Steam from a 70 °C water bath has to stay mostly in the pot, and what condenses must run back into it. The cover for this rests by its own weight on the pan's ledge, an oval ring reaching from 326 × 218 mm to 341 × 233 mm, with a 5.5 mm high step round its outside; the pan's ovals are four arcs concentric with one of 378 × 270 mm (end radius 106, side radius 239.3). One hand lifts it by a knob whose 15 mm foot stands at the middle, held by an M4 screw from below, and it may rise 75 mm above the ledge without the knob. Yearly quantity is 30,000.

A cover of this size should be light for one hand, and unharmed by steam. I draw it from 0.6 mm DC01 steel and enamel it; it weighs about 0.4 kg before enamelling.

The top is domed, so condensate runs outward and down the skirt instead of dripping from the middle. It curves with 620 mm radius along the oval and 260 mm across. Over the half-length and half-width it then drops by 21 and 23 mm, so the shoulder runs almost level all round.

The edge turns outward and is curled to 3.6 mm, which gives a smooth bearing on the ledge. It measures 338 × 230 mm and sits below the top of the step, so water leaving it stays in the pan.

At 48.5 mm height a small flat seats the knob's foot, with a 4.5 mm hole for its screw.

The part in FreeCAD (millimetres):

```python
"""Lid."""

import FreeCAD as App
import Part
from FreeCAD import Vector
from math import atan2, cos, degrees, radians, sin

LENGTH, WIDTH, END_R = 378, 270, 106
END_X = LENGTH / 2 - END_R
SIDE_Y = (END_X**2 - (WIDTH / 2 - END_R) ** 2) / (WIDTH - 2 * END_R)
SIDE_R = WIDTH / 2 + SIDE_Y
END_ANGLE = degrees(atan2(SIDE_Y, END_X))  # half of an end arc
M4_HOLE = 4.5
CURL_ANGLE = 190
LID_INSET, LID_H, SHOULDER_R, DOME_R_LONG, DOME_R_CROSS = 28.5, 48.5, 9, 620, 260
LID_T, LID_FLAT, LID_EDGE, LID_CURL_R = 0.6, 0.3, 20.8, 1.2
LID_WALL = [(LID_INSET + LID_T, 8), (LID_INSET + LID_T, 3.2, 3), (LID_EDGE, 3.2, LID_CURL_R), (LID_EDGE, LID_CURL_R + LID_T)]

ORIGIN, Y_AXIS, Z_AXIS = Vector(0, 0, 0), Vector(0, 1, 0), Vector(0, 0, 1)


def oval(inset, z):
    """The oval of 378 x 270 mm, moved inward."""
    x = END_X + (END_R - inset) * cos(radians(END_ANGLE))
    y = (END_R - inset) * sin(radians(END_ANGLE))
    long, cross = LENGTH / 2 - inset, WIDTH / 2 - inset
    arcs = [
        Part.Arc(Vector(x, -y, z), Vector(long, 0, z), Vector(x, y, z)),
        Part.Arc(Vector(x, y, z), Vector(0, cross, z), Vector(-x, y, z)),
        Part.Arc(Vector(-x, y, z), Vector(-long, 0, z), Vector(-x, -y, z)),
        Part.Arc(Vector(-x, -y, z), Vector(0, -cross, z), Vector(x, -y, z)),
    ]
    return Part.Face(Part.Wire([arc.toShape() for arc in arcs]))


def sheet_section(radius, line, thickness, curl):
    """Bent sheet, with the metal on the right of a line of (x, y, radius); its end is curled to that inside radius."""
    (wall_x, top), (_, floor, bend_r), (edge_x, _, edge_r), (_, end_y) = line
    curl_x, outer_r = edge_x + curl, curl + thickness
    tip = 180 + CURL_ANGLE

    def at(x, y):
        return Vector(radius - x, 0, y)

    def arc(x, y, r, start, end):
        angles = [radians(a) for a in (start, (start + end) / 2, end)]
        return [at(x + r * cos(a), y + r * sin(a)) for a in angles]

    arcs = [
        arc(wall_x - bend_r, floor + bend_r, bend_r, 0, -90),
        arc(edge_x + edge_r, floor - edge_r, edge_r, 90, 180),
        arc(curl_x, end_y, curl, 180, tip),
        arc(curl_x, end_y, outer_r, tip, 180),
        arc(edge_x + edge_r, floor - edge_r, edge_r + thickness, 180, 90),
        arc(wall_x - bend_r, floor + bend_r, bend_r - thickness, -90, 0),
    ]
    edges = []
    last = at(wall_x, top)
    for points in arcs:
        edges += [Part.makeLine(last, points[0]), Part.Arc(*points).toShape()]
        last = points[-1]
    edges += Part.makePolygon([last, at(wall_x - thickness, top), at(wall_x, top)]).Edges
    return Part.Face(Part.Wire(edges))


def drawn(centre, radius, start, angle):
    """The rim carried round one arc of the oval."""
    section = sheet_section(radius, LID_WALL, LID_T, LID_CURL_R)
    return section.revolve(ORIGIN, Z_AXIS, angle).rotated(ORIGIN, Z_AXIS, start).translated(centre)


def lid_dome(depth):
    """What lies inside the lid's dome and skirt, so deep under their outside."""
    top, cross_r = LID_H + LID_FLAT - depth, DOME_R_CROSS - depth
    axis = Vector(0, 0, LID_H + LID_FLAT - DOME_R_LONG)
    y = cross_r * cos(radians(40))
    z = top - cross_r + cross_r * sin(radians(40))
    right, left = Vector(0, y, z), Vector(0, -y, z)
    arc = Part.Arc(right, Vector(0, 0, top), left).toShape()
    segment = Part.Face(Part.Wire([arc, Part.makeLine(left, right)]))
    crown = segment.revolve(axis, Y_AXIS, 40).rotated(axis, Y_AXIS, -20)
    dome = oval(LID_INSET + depth, LID_WALL[0][1]).extrude(Vector(0, 0, LID_H)).common(crown)
    top_face = max(dome.Faces, key=lambda face: face.CenterOfMass.z)
    dome = dome.makeFillet(SHOULDER_R - depth, top_face.Edges)
    above = Part.makeBox(LENGTH, WIDTH, LID_H, Vector(-LENGTH / 2, -WIDTH / 2, LID_H - depth))
    return dome.cut(above)  # seat of the knob


end = drawn(Vector(END_X, 0, 0), END_R, -END_ANGLE, 2 * END_ANGLE)
side = drawn(Vector(0, -SIDE_Y, 0), SIDE_R, END_ANGLE, 180 - 2 * END_ANGLE)
rim = end.multiFuse([side, end.rotated(ORIGIN, Z_AXIS, 180), side.rotated(ORIGIN, Z_AXIS, 180)]).removeSplitter()

lid = lid_dome(0).cut(lid_dome(LID_T)).fuse(rim).removeSplitter()
lid = lid.cut(Part.makeCylinder(M4_HOLE / 2, LID_H + 1))

result = lid
Part.show(result)
```
